An output gear slides onto a hexagonal shaft end and must be held there axially. I need the piece that closes the joint and passes the clamping force of one central M4 countersunk screw into the gear.

Take the end face of the gear's hub as zero, outward positive. The hub is 16 mm in diameter with a hexagonal bore 12 mm across flats. The shaft ends at −0.3 mm and has an M4 thread 9 mm deep. A plastic cover lies at +3.5 mm and must not be touched, by the screw either.

The clamping force is up to 2.5 kN; the gear makes no thrust of its own. The place is dry with some grease. Quantity: 20 a year.

This is a thick washer that must bridge a 12 mm hexagon, so an ordinary M4 washer would fall into the bore. I turn it from 7075-T6 bar and face the side that bears on the gear.

The diameter is 15 mm. It covers the hexagon's corners, about 13.7 mm across, and stays inside the 16 mm hub. The contact area is 177 − 125 = 52 mm², so 2.5 kN presses with 48 MPa, far below the alloy's yield. Since the shaft ends 0.3 mm lower, the cap always bears on the gear and not on the shaft.

It is 2.5 mm thick. The 90 degree countersink, 8.96 mm wide over a 4.5 mm hole, takes 2.23 mm of that and leaves the screw's head flush. One millimetre then remains to the cover. The outer edge has a 0.5 mm chamfer.

CAD program (FreeCAD, mm):

```python
"""Gear cap."""

import FreeCAD as App
import Part
from FreeCAD import Vector

SUNK = {2: (4.5, 1.24, 1.3), 2.5: (5.6, 1.55, 1.5), 3: (6.72, 1.86, 2), 4: (8.96, 2.48, 2.5)}
CLEAR = {2: 2.4, 2.5: 2.7, 3: 3.4, 4: 4.5}
CAP_D, CAP_T, HEAD_CHAMFER = 15, 2.5, 0.5

cap = Part.makeCylinder(CAP_D / 2, CAP_T)
top_edges = [e for e in cap.Edges if e.CenterOfMass.z > CAP_T - 0.01]
cap = cap.makeChamfer(HEAD_CHAMFER, top_edges)

# 90 degree countersink: the cone is as deep as its top radius
sink_r = SUNK[4][0] / 2
hole = Part.makeCylinder(CLEAR[4] / 2, CAP_T)
sink = Part.makeCone(0, sink_r, sink_r, Vector(0, 0, CAP_T - sink_r))
cap = cap.cut(hole).cut(sink)

result = cap
Part.show(result)
```
